- Makes the push-on lid of a waste bottle airtight under suction. One per bottle, 1,500 a year.
- Datum: the bottle's rim, on which the lid's brim rests.
- Lid: a groove in its 156 mm skirt, with a floor 150 mm across, from 9.7 to 15 mm below the datum.
- Bottle: the mouth is 158.5 mm wide at the rim and 157 mm from 2 mm down. Beside the groove it measures 156.7 to 156.8 mm.
- Room air reaches the groove from above, past the skirt. Below it the pressure is up to 0.093 MPa lower.
- The lid is pushed on and pulled off by hand, with 80 N at most.
- Touches watery waste; rinsed and steamed at 121 °C for 20 minutes, with the lid.

Room air stands above the seal and vacuum below, so the lip points up. Air enters the V behind it and presses it on the bottle, harder as the vacuum deepens. The hand therefore has to supply only a light first contact.

The lip is 158.2 mm across when free and bends about 0.7 mm a side in the mouth. It passes the 158.5 mm opening before it is squeezed, and trails as the lid goes down. The V is 1.7 mm wide at the top, so about 1 mm stays open for the air when the lip is bent.

The ring is 5 mm high in a 5.3 mm groove and 149.7 mm inside, so it grips the floor lightly. To pass the skirt it stretches by 156 / 149.7, about 4%.

Silicone of 60 Shore A stands the steam and stays soft. It is pressed in a mould that parts at the lip's end face. The flash then stands on that face's outer corner, the edge that touches the bottle, so it must be trimmed flush all round, without nicks.

The part in OpenSCAD (millimetres):

```openscad
// Lid lip seal, lip up. Height 0 is its underside, 15 mm below the bottle's rim.

$fn = 360;

SKIRT_D = 156;
SEAL_SEAT = 150;
SEAL_D = 158.2;
SEAL_H = 5;

// [diameter, height]
SEAL = [
    [SEAL_SEAT - 0.3, 0],
    [SKIRT_D - 0.6, 0],
    [SEAL_D, SEAL_H],
    [SEAL_D - 2.8, SEAL_H],
    [SEAL_SEAT + 3, 2.2],
    [SEAL_SEAT + 2.2, 2.2],
    [SEAL_SEAT + 2, SEAL_H],
    [SEAL_SEAT - 0.3, SEAL_H]
];

rotate_extrude()
    polygon([for (p = SEAL) [p[0] / 2, p[1]]]);
```
